- Seats the head of an arm's clamp bolt under a quadcopter's bottom plate.
- Datum: the plate's underside. The plate is 2.5 mm phenolic laminate with a 3.1 mm hole and must not be countersunk.
- Bolt: ISO 10642 M3 × 14, 90° head, 6.72 mm across its sharp edge. It pulls 1,300 N.
- The bolt must reach through a nut that ends 11.8 mm above the datum.
- The ground is 3.2 mm below the datum; the bolt's socket must not scrape on it.
- Keep the pressure on the laminate under 30 MPa.
- Outdoor use, wet grass.
- Four per frame, 4,000 a year.

The bolt's reach sets the head height. With its top 2.0 mm below the plate, a 14 mm bolt ends 12.0 mm above the datum, just past the nut. The washer is 2.6 mm thick, so the head lies 0.6 mm inside it and the socket is shielded. That leaves 0.6 mm to the ground.

The broad face is 9.4 mm across. With a 3.2 mm bore it has 61 mm² of bearing area, and 1,300 / 61 gives 21 MPa on the laminate.

The seat is a 90° cone that opens to 7.9 mm. The outside tapers slightly, from 9.4 to 8.6 mm, leaving a rim of about 0.3 mm round the mouth.

All these surfaces are round about one axis, so the washer is turned from 6061-T6 bar and parted off. Anodising protects it outdoors.

CAD program (build123d, mm):

```python
"""Cone washer. The broad face is at z = 0; the head sinks into the narrow one."""

from build123d import *

M3_HOLE = 3.2
SUNK_D = 6.72
WASHER_D, WASHER_FACE_D, WASHER_T, WASHER_SINK = 9.4, 8.6, 2.6, 0.6
WASHER_MOUTH_D = SUNK_D + 2 * WASHER_SINK

seat = WASHER_T - (WASHER_MOUTH_D - M3_HOLE) / 2
with BuildPart() as washer:
    with BuildSketch(Plane.XZ):
        Polygon((M3_HOLE / 2, 0), (WASHER_D / 2, 0), (WASHER_FACE_D / 2, WASHER_T), (WASHER_MOUTH_D / 2, WASHER_T), (M3_HOLE / 2, seat), align=None)
    revolve(axis=Axis.Z)

result = washer.part
```
